- Links a drive wheel and a caster of a warehouse robot, so that both stay on uneven floor. It swings 2.5 degrees each way.
- Datum: the pivot's axis, which runs in a 44 mm boss.
- Wheel gearbox: axis 250 mm behind and 24 mm above; pilot 70 mm, eight M8 on a 100 mm circle.
- Caster plate: 84 mm long, centred 170 mm ahead and 40 mm inboard, top face 39 mm above. The caster trails 30 mm and swivels freely.
- Chassis below: a pad 36 mm under the pivot, from 40 mm behind to 40 mm ahead. A crossbar 34 mm under it, 128 to 134 mm behind, must stop the wheel's fall.
- From 165 mm ahead, a switch leaves 80 mm above the pivot.
- Loads: 4.1 kN on the caster, 7.2 kN on the pivot, 110 N m from the wheel.
- 1,200 a year.

With its caster swivelled inward, the load acts 40 + 30 = 70 mm beside the arm, and twists it. That sizes the neck. In 15 mm plate, 70 mm deep, the shear is 4,100 × 70/(0.29 × 70 × 15²) = 63 MPa. The corner under the neck has a 20 mm radius to ease the stress there.

Ahead of the neck the arm drops steeply to a thin toe, which passes under the switch even when it is tipped up.

The arm is laser-cut from S355, as a flat profile needs no tooling. A round end of 60 mm radius surrounds the gearbox's screws. Once the boss is welded in, its bore and the gearbox's pilot are bored in one set-up, square to the face that the gearbox is bolted to, as that face sets the wheel's lean and toe.

The sole lies 5.9 mm over the crossbar and meets it at 2.5 degrees. The belly, 32 mm under the pivot, clears the pad by 4 mm when level.

The model, in CadQuery:

```python
"""Rocker arm. The robot's y (ahead) is drawn along x, and its z (up) along y. The origin is on the floor under the wheel's axis, so the pivot's axis is at 250, 76. The toe passes under the switch."""

import math
import cadquery as cq

CLEAR = {3: 3.4, 4: 4.5, 5: 5.5, 6: 6.6, 8: 9, 10: 11, 12: 13.5}
WELD_GAP = 0.4


def sin(a):
    return math.sin(math.radians(a))


def cos(a):
    return math.cos(math.radians(a))


def circle(d, count, start=0):
    return [(d / 2 * cos(start + k * 360 / count), d / 2 * sin(start + k * 360 / count)) for k in range(count)]


RIB_T = 6
OUTRIGGER_Z = 42
WHEEL_D = 200
AXLE_Z = WHEEL_D / 2
ROCKER_T = 15
ROCKER_R = 60
ROCK = 2.5
DRIVE_SCREWS = circle(100, 8, 22.5)
DRIVE_PILOT = 70
PIVOT_Y = 250
PIVOT_Z = 76
BOSS_D = 44
BELLY = 32
RIB_YS = [-388, -221, 122, 274, 478]  # front faces of the chassis's crossbars; the third stops the wheel's fall
STOP_ARM = PIVOT_Y - RIB_YS[2] + RIB_T
ROCKER_SOLE = PIVOT_Z - (PIVOT_Z - OUTRIGGER_Z) * cos(ROCK) + STOP_ARM * sin(ROCK)
CASTER_H = 105
CASTER_PLATE = (104, 84)
CASTER_PLATE_T = 10
CASTER_Y = 420
CASTER_TOP = CASTER_H + CASTER_PLATE_T
ROCKER_NECK_Y, ROCKER_NECK_R, ROCKER_CREST_Y, ROCKER_TOP = 362, 20, 335, 185  # where a rocker reaches out over its caster
CASTER_GUSSET_Y = 390

BOSS_HOLE = BOSS_D + WELD_GAP

toe, belly = CASTER_Y + CASTER_PLATE[1] / 2 - 6, PIVOT_Z - BELLY
outline = [
    (0, ROCKER_SOLE), (PIVOT_Y - 48, ROCKER_SOLE), (PIVOT_Y - 30, belly), (PIVOT_Y + 30, belly),
    (ROCKER_NECK_Y, CASTER_TOP), (toe, CASTER_TOP), (toe, CASTER_TOP + 12),
    (CASTER_Y, 140), (CASTER_GUSSET_Y, ROCKER_TOP), (ROCKER_CREST_Y, ROCKER_TOP),
    (PIVOT_Y - 60, 116), (130, 116), (40, 144), (0, 144),
]
arm = (
    cq.Workplane("XY")
    .polyline(outline).close()
    .extrude(ROCKER_T)
    .edges("|Z").filter(lambda e: e.Center().x < PIVOT_Y + BELLY or e.Center().x > toe - 1)
    .fillet(5)
    .edges("|Z").filter(lambda e: ROCKER_CREST_Y - 1 < e.Center().x < CASTER_Y + 1)
    .fillet(ROCKER_NECK_R)
    .union(cq.Workplane("XY", origin=(0, AXLE_Z, 0)).circle(ROCKER_R).extrude(ROCKER_T))
)
arm = (
    arm.copyWorkplane(cq.Workplane("XY", origin=(0, 0, ROCKER_T)))
    .pushPoints([(0, AXLE_Z)]).hole(DRIVE_PILOT)
    .pushPoints([(u, AXLE_Z + v) for u, v in DRIVE_SCREWS]).hole(CLEAR[8])
    .pushPoints([(PIVOT_Y, PIVOT_Z)]).hole(BOSS_HOLE)
)

result = arm
```
